The sheet steel covers of a transport robot hang from its deck carrier, and this fixing may not show outside. This small part links the two at eight places. From the cover's upright inner face, the 8 mm carrier begins 29.5 to 40.5 mm inward, depending on the place, and is solid to at least 76 mm. An M5 countersunk screw comes down through it 52 mm from the face. The carrier's underside is the height datum, and the cover's own rim runs 6.5 mm above it.

Nobody can hold a nut below. One part must take a 150 N pull on the cover, straight outward, and 30 N of the cover's weight. It is painted together with the cover. 1,600 a year.

An angle bracket does it: one leg spot-welded to the cover, the other flat under the carrier. I make it from 2 mm steel sheet, which welds to the cover and gives a pressed-in M5 nut enough grip.

The upper leg reaches 62 mm, so 10 mm of metal lie beyond the screw. Weight bends it over the 52 mm to the screw: 30 × 52 = 1.6 N m, which on the 17.6 × 2 mm left beside the nut hole makes about 130 MPa. The other leg hangs down 26 mm, away from the rim, where the welding tongs can reach it. A pull of 150 N through the middle of its flat, 14 mm below the upper leg, gives 130 MPa, just under the lowest yield of this steel at 140.

The 6.4 mm nut hole has nearly 9 mm of sheet on each side. The same bracket fits all eight places, since only the carrier's overlap changes.

The part in CadQuery (millimetres):

```python
"""Cover tab."""

import cadquery as cq

TAB_T, TAB_W, TAB_REACH, TAB_LEG, TAB_HOLE = 2, 24, 62, 26, 52
CLINCH = {4: (5.4, 7.9), 5: (6.4, 8.7)}

result = (
    cq.Workplane("XZ")
    .polyline([
        (0, 0),
        (0, -TAB_LEG),
        (TAB_T, -TAB_LEG),
        (TAB_T, -TAB_T),
        (TAB_REACH, -TAB_T),
        (TAB_REACH, 0),
    ])
    .close()
    .extrude(TAB_W / 2, both=True)
    # the bend, with an inside radius of one sheet thickness
    .edges("|Y and <X and >Z")
    .fillet(2 * TAB_T)
    .edges(cq.selectors.NearestToPointSelector((TAB_T, 0, -TAB_T)))
    .fillet(TAB_T)
    # clinch hole
    .faces(">Z")
    .workplane(origin=(TAB_HOLE, 0, 0))
    .hole(CLINCH[5][0], TAB_T)
)
```
